- Hangs the shaker motor of a water bath under its steel deck.
- Datum: the motor's shaft axis and its upper, mounting face. x points away from the tank, along the stroke.
- Deck: underside 58.5 mm above the datum, with four M4 studs at x -68 and 16, y ±48. Each has a collar 5.5 mm across and 1 mm high, and takes a serrated nut with a 10 mm flange.
- Motor: 36 mm body below, 0.39 kg, a boss 22 mm wide and 2.5 mm high, four M3 threads on a 28 mm circle at 45°.
- Above the face turn a 38 mm crank, from 8 mm up, and a link that reaches y ±27.5.
- The link's far joint is at x -67.5 at the stroke's end. There its screw, with a 10 mm head, goes in from below.
- Room: x -85 to 43.
- Load: 55 N to and fro along x, 27 mm up, 200 times a minute, with 13 N across.
- Dry bay, but steam may enter if a seal fails. 1,000 a year.

The motor must hang well below the deck, with crank and link working in between. A channel with outward flanges does this in one piece: its floor carries the motor, and its flanges meet the deck 58.5 mm higher. It is laser cut from 2 mm stainless 304 and bent four times. Stainless needs no coat if steam gets in.

The two upright walls run along the stroke, so the 55 N loads them in their own plane, where sheet is stiff. They stand 70 mm apart inside and clear the swinging link by 7.5 mm. The channel is 110 mm long, enough to reach all four studs.

The 22.2 mm hole centres the motor by its boss, and four 3.2 mm holes take its screws. A 16 mm hole under the link's far joint lets the joint screw through from below.

The stud holes are 6.6 mm. They pass the 5.5 mm collars and leave about half a millimetre each way to line the crank up with the rod.

The model, in build123d:

```python
"""Drive bracket."""

from build123d import *

T, THICK = 1.5, 2  # sheet; brackets
DECK_Z = 296
CARRIAGE_X = -75.5
CARRIAGE_W = 156
STROKE = 25
ROD_PIN = 102
LINK_L = 55
FORK_OUT = 11
SPOOL_L = 10
MOTOR_Z = 236
FORK_X = CARRIAGE_X + CARRIAGE_W / 2 + T
ROD_X = FORK_X + FORK_OUT + SPOOL_L / 2
WRIST_X = ROD_X + ROD_PIN
CRANK_X = WRIST_X + LINK_L + STROKE / 2
MOTOR_HOLES = PolarLocations(14, 4, 45).locations
DRIVE_STUDS = [(x, y) for x in (-68, 16) for y in (-48, 48)]
CUT = Mode.SUBTRACT


def folded(plane, points, length, t=T, r=None):
    """Sheet bent along the middle line through points, length / 2 to each side of plane."""
    with BuildPart() as sheet:
        with BuildSketch(plane):
            with BuildLine():
                FilletPolyline(*points, radius=(r or t) + t / 2)
            trace(line_width=t)
        extrude(amount=length / 2, both=True)
    return sheet.part


def both(*half):
    """A symmetric line from its right half."""
    return [*half, *[(-u, v) for u, v in reversed(half)]]


top = DECK_Z - T - MOTOR_Z - THICK / 2
with BuildPart() as bracket:
    add(folded(Plane.YZ.offset(-25), both((58, top), (36, top), (36, THICK / 2)), 110, THICK))
    with BuildSketch():
        Circle(22.2 / 2)
        with Locations(*MOTOR_HOLES):
            Circle(3.2 / 2)
        with Locations(*DRIVE_STUDS):
            Circle(6.6 / 2)
        with Locations((WRIST_X - CRANK_X, 0)):  # the wrist pin goes in here
            Circle(8)
    extrude(amount=top + THICK, mode=CUT)

result = bracket.part
```
